We need the clamp bolt that holds a brake wire on the arm of a bicycle's disc caliper. It passes through a steel clamp plate 2 mm thick with a 6.2 mm hole, and screws into an M6 hole in the die-cast aluminium arm, 9.4 mm deep from the face under the plate. The wire lies beside the shank, with its middle 4.6 mm from the axis, and the head must press the plate down over it. Mechanics tighten it to 5 to 7 N m with a 5 mm hex key, and undo it at every cable change. It sits in road spray and salt all winter. The yearly need is 200,000.

At 7 N m the bolt pulls about 7 / (0.2 × 0.006) = 5,800 N. Over M6's 20.1 mm² that is 290 MPa, which suits hardened 23MnB4. It is cold headed with a rolled thread, the cheap way at this number, and has black zinc flake against salt.

The soft thread in the arm sets the length. A 9 mm shank leaves 7 mm beyond the plate, of which the tip's chamfer takes 0.8 mm. The remaining 6.2 mm load the aluminium with 5,800 / (π × 6 × 6.2) = 50 MPa. The tip stays 2.4 mm short of the hole's bottom, so it can't jam before the plate is tight.

The head is 10 mm across, so its edge reaches past the wire's middle. It is 5.8 mm high and domed, with a socket 5.1 mm across flats and 3.4 mm deep; 2.4 mm of solid head remain below that. The thread runs up to the head.

The model, in CadQuery:

```python
"""Anchor bolt."""

import math

import cadquery as cq

BOLT_D = 6
ANCHOR_BOLT_L = 9
HEAD_D, HEAD_H, SOCKET_AF, SOCKET_DEPTH = 10, 5.8, 5.1, 3.4  # the socket of ISO 4762 M6, for a 5 mm key


def outline(corners):
    """A polygon with a radius at each corner."""
    points = [c[:2] for c in corners]
    sketch = cq.Sketch().polygon(points + points[:1])
    for x, y, *radius in corners:
        if any(radius):
            sketch = sketch.vertices(cq.NearestToPointSelector((x, y, 0))).fillet(radius[0]).reset()
    return sketch


def turned(corners):
    """A body of revolution about z, from corners (r, z, radius)."""
    return cq.Workplane("XZ").placeSketch(outline(corners)).revolve(360, (0, 0, 0), (0, 1, 0))


def bolt_head():
    return [(HEAD_D / 2, 0, 0.4), (HEAD_D / 2, 3.4, 6), (3.5, HEAD_H, 0.6), (0, HEAD_H)]


length = ANCHOR_BOLT_L

bolt = turned(
    [(0, -length), (BOLT_D / 2 - 0.8, -length), (BOLT_D / 2, 0.8 - length), (BOLT_D / 2, 0), *bolt_head()]
)
socket = (
    cq.Workplane("XY", origin=(0, 0, HEAD_H))
    .polygon(6, SOCKET_AF / math.cos(math.pi / 6))
    .extrude(-SOCKET_DEPTH)
)

result = bolt.cut(socket)
```
